A free-running wheel returns the track at the undriven end of each side of a small rover. Take z outward from the wheel's middle plane.

The fixed axle carries two ball bearings, 4 x 9 x 4 mm, at z -6.8 to -2.8 and z 3.2 to 7.2, with a 6 mm diameter spacer between their inner rings. The bolt head outside them is 7 mm across and ends at z 11.2. Inboard, a 6 mm stem runs to z -13.5 and then widens to 12 mm at z -16.5.

Two rubber tyres, 41 mm bore, 47.7 mm outside and 6 mm wide, carry the track. Its guide horns pass between them, up to 9.1 mm either side of the middle and in to radius 18.1.

A jammed track pulls 31 N across the axle. Speed stays below 400 rpm, indoors, in some dust. Quantity: 100 a year.

The horns need an open channel between two tyre seats, while the bearings need one continuous hub. I join two dished discs on a hub and print the wheel in PA12 powder, which needs no supports inside the channel.

Each disc ends in a 41 mm seat, 6 mm wide, for its tyre. The seats begin 9.5 mm from the middle, so the horns pass with 0.4 mm a side and keep the track in line.

The bearing seats are 9.2 mm across for a 9 mm bearing. The bearings slip in and are bonded, which avoids machining and avoids pressing through the balls. The hub wall around them is 3.1 mm.

Between the seats is a shoulder 5.6 mm long with a 7.6 mm bore. The inboard bearing stops against it. The outboard one stops on the 6 mm spacer, 0.4 mm clear of the shoulder, so the bolt can clamp the inner rings without squeezing the bearings against the wheel.

CAD program (CadQuery, mm):

```python
"""Idler. Two dished discs on one hub, whose bore takes a bearing from each end."""

import cadquery as cq

LEAD_IN = 0.4
WHEEL_W = 31
DISH_R, DISH_T, TYRE_W = 20.5, 2, 6  # the tyre is cut from sheet, so its shoulder is square
IDLER_HUB_R, IDLER_HUB_Z, IDLER_FLANGE_R, IDLER_FLANGE_Z = 7.7, 12.5, 9.3, 11.7
IDLER_HOLES, IDLER_HOLE_R, IDLER_HOLE_D = 6, 6.2, 1.5
BEARING_D = 9
SHOULDER_D = 7.6
BEARING_BOND = 0.2  # the bearings slip into their sintered seats and are bonded there
SHOULDER_L = 5.6  # the inboard bearing stops on this shoulder, the outboard one on the longer spacer

face, rim_back, seat = WHEEL_W / 2, WHEEL_W / 2 - TYRE_W, (BEARING_D + BEARING_BOND) / 2
idler = (
    cq.Workplane("XZ")
    .polyline([
        (SHOULDER_D / 2, 0), (IDLER_HUB_R, 0), (IDLER_HUB_R, IDLER_FLANGE_Z - DISH_T - 1), (DISH_R - DISH_T, face - DISH_T - 0.7),
        (DISH_R - DISH_T, rim_back), (DISH_R, rim_back), (DISH_R, face), (DISH_R - 0.6, face), (IDLER_FLANGE_R, IDLER_FLANGE_Z),
        (IDLER_HUB_R, IDLER_FLANGE_Z), (IDLER_HUB_R, IDLER_HUB_Z), (seat + LEAD_IN, IDLER_HUB_Z), (seat, IDLER_HUB_Z - LEAD_IN),
        (seat, SHOULDER_L / 2), (SHOULDER_D / 2, SHOULDER_L / 2),
    ])
    .close()
    .revolve(360, (0, 0), (0, 1))
    .copyWorkplane(cq.Workplane("XY", origin=(0, 0, IDLER_HUB_Z)))
    .polarArray(IDLER_HOLE_R, 10, 360, IDLER_HOLES)
    .circle(IDLER_HOLE_D / 2)
    .cutBlind(-2.5)
    .mirror("XY", union=True)
)

result = idler
```
